On top of a turning disc, this bracket holds the servo that tilts a spray nozzle, and opposite it the nozzle carrier's second pivot. From the disc's centre and top face, in mm (forward, left, up), the disc is 20 across with four M3 threads on a 14 circle and a 5.7 screw head, 1.65 high, in its middle; the tilt axis runs sideways at (−15.5, 14.4 up). The servo's ears bear at 9.9 right, with holes 49.5 × 10 apart centred at (−5.4, 14.4 up), and its 40.4 × 20 case reaches to 17.1 left; the pivot's 3 mm bearing bore begins at 23.9 left, and the carrier's legs swing outside 27.1 right and 25.1 left. The servo stalls at 1.1 N m, a hand may push the nozzle with 10 N, spray drifts over it, and one is made a year.

Both pivots must hang from one stiff piece, so this is a single blank of 2 mm aluminium 5052-H32. It is laser cut, bent three times with an inside radius of one thickness, then tumbled and anodised black against the wet. Sheet of 1.9 mm would give the horn screws below 0.1 mm more room, but is not a stock size.

Two tabs carry the servo's ears. They stand 41.4 mm apart and leave the case 0.5 mm on each side. At stall the ears' screws push on them with 1.1 / 0.0495 = 22 N each, in the plane of the sheet. Slots at the foot of the tabs let them bend without tearing the floor.

The floor has an 8 mm hole round the disc's centre screw. The four horn screws, with heads 1.65 mm high, end 0.75 mm below the servo's case.

The back, 27 mm high, takes a clinch nut for the bearing's screw. Its outer face lies at 22.4 mm, so the nut's 1.5 mm head ends where the bearing begins. The nut's shank measures up to 4.22 mm, for which a hole of 4.2 mm would be too tight: the hole is 4.29 mm, and must measure 4.25 to 4.33 mm once anodised, before the nut is pressed in. Three more holes stand beside it.

CAD program (build123d, mm):

```python
"""Servo bracket."""

from build123d import *

SERVO_L = 40.4
SERVO_NOSE = 10.1
SERVO_MID = SERVO_NOSE - SERVO_L / 2
EAR_PITCH_X = 49.5
EAR_PITCH_Y = 10
SPLINE_TOP = 15.9
HORN_WEB = 1.3
HORN_PCD = 14
HORN_TOP = SPLINE_TOP + HORN_WEB
M3_CLEAR = 3.2
SHEET, BEND_R, CENTRE_HOLE = 2, 2, 8
TILT_X, TILT_Y, TILT_RISE = -15.5, -1, 12.4  # from the pan axis; above the servo bracket's floor
U_WIDTH, U_SHEET = 56, 1.9  # the nozzle carrier's width and sheet
TAB_Y = TILT_Y - U_WIDTH / 2 + U_SHEET + HORN_TOP  # the face that the tilt servo's ears lie on
TAB_W, TAB_GAP, TAB_H, TAB_R, RELIEF_W = 8.2, 41.4, 25.4, 2, 2
TAB_MID = TILT_X - SERVO_MID
FLOOR_FRONT, FLOOR_WING = -12, 14
BACK_FROM, BACK_TO, BACK_H, BACK_HOLES_X, BACK_HOLES_PITCH, BACK_HOLE = -25.5, 14.7, 27, 11.5, 5, 3
IDLER_W = 4
IDLER_FLANGE_T = 0.9
CLINCH_H = 1.5
CLINCH_HOLE = 4.29  # 4.25 to 4.33 once anodised
IDLER_Y = TILT_Y + U_WIDTH / 2 + IDLER_FLANGE_T - IDLER_W
BACK_Y = IDLER_Y - CLINCH_H  # the back's outer face


def bend_section(length, x, y, side):
    """A quarter bend along x, from a floor on z = 0 up into a wall whose outer face is at y; side is the way that this face looks."""
    with BuildPart() as bend:
        with BuildSketch(Plane.YZ.offset(x)):
            with Locations((y - side * (BEND_R + SHEET), BEND_R + SHEET)):
                Circle(BEND_R + SHEET)
                Circle(BEND_R, mode=Mode.SUBTRACT)
                Rectangle(10, 10, align=(Align.MIN if side > 0 else Align.MAX, Align.MAX), mode=Mode.INTERSECT)
        extrude(amount=length / 2, both=True)
    return bend.part


outer, axis = BEND_R + SHEET, SHEET + TILT_RISE
tabs = [TAB_MID + side * (TAB_GAP + TAB_W) / 2 for side in (-1, 1)]
back_x, back_l = (BACK_FROM + BACK_TO) / 2, BACK_TO - BACK_FROM
low = (Align.CENTER, Align.MIN)
with BuildPart() as bracket:
    with BuildSketch() as floor:
        with Locations((TAB_MID, TAB_Y + outer)):
            Rectangle(TAB_GAP + 2 * TAB_W, FLOOR_WING - TAB_Y - outer, align=low)
        fillet(floor.vertices().group_by(Axis.Y)[-1], TAB_R)
        with Locations((TAB_MID, FLOOR_FRONT)):
            Rectangle(TAB_GAP - 2 * RELIEF_W, FLOOR_WING - FLOOR_FRONT, align=low)
        fillet(floor.vertices().group_by(Axis.Y)[0], TAB_R)
        with Locations((back_x, 0)):
            Rectangle(back_l, BACK_Y - outer, align=low)
        with Locations((TAB_MID, TAB_Y + outer)), GridLocations(TAB_GAP - RELIEF_W, 0, 2, 1):  # bend reliefs
            SlotOverall(2 * RELIEF_W, RELIEF_W, rotation=90, mode=Mode.SUBTRACT)
        Circle(CENTRE_HOLE / 2, mode=Mode.SUBTRACT)
        with PolarLocations(HORN_PCD / 2, 4):
            Circle(M3_CLEAR / 2, mode=Mode.SUBTRACT)
    extrude(amount=SHEET)
    # tabs for the tilt servo's ears
    for x in tabs:
        add(bend_section(TAB_W, x, TAB_Y, -1))
    with BuildSketch(Plane.XZ.offset(-TAB_Y)) as wall:
        with Locations(*[(x, outer) for x in tabs]):
            Rectangle(TAB_W, TAB_H - outer, align=low)
        fillet(wall.vertices().group_by(Axis.Y)[-1], TAB_R)
        with Locations((TAB_MID, axis)), GridLocations(EAR_PITCH_X, EAR_PITCH_Y, 2, 2):
            Circle(M3_CLEAR / 2, mode=Mode.SUBTRACT)
    extrude(amount=-SHEET)
    # back, with the idler's nut
    add(bend_section(back_l, back_x, BACK_Y, 1))
    with BuildSketch(Plane.XZ.offset(-BACK_Y)) as wall:
        with Locations((back_x, outer)):
            Rectangle(back_l, BACK_H - outer, align=low)
        fillet(wall.vertices().group_by(Axis.Y)[-1], TAB_R)
        with Locations((TILT_X, axis)):
            Circle(CLINCH_HOLE / 2, mode=Mode.SUBTRACT)
        with Locations((BACK_HOLES_X, axis)), GridLocations(0, BACK_HOLES_PITCH, 1, 3):
            Circle(BACK_HOLE / 2, mode=Mode.SUBTRACT)
    extrude(amount=SHEET)

result = bracket.part
```
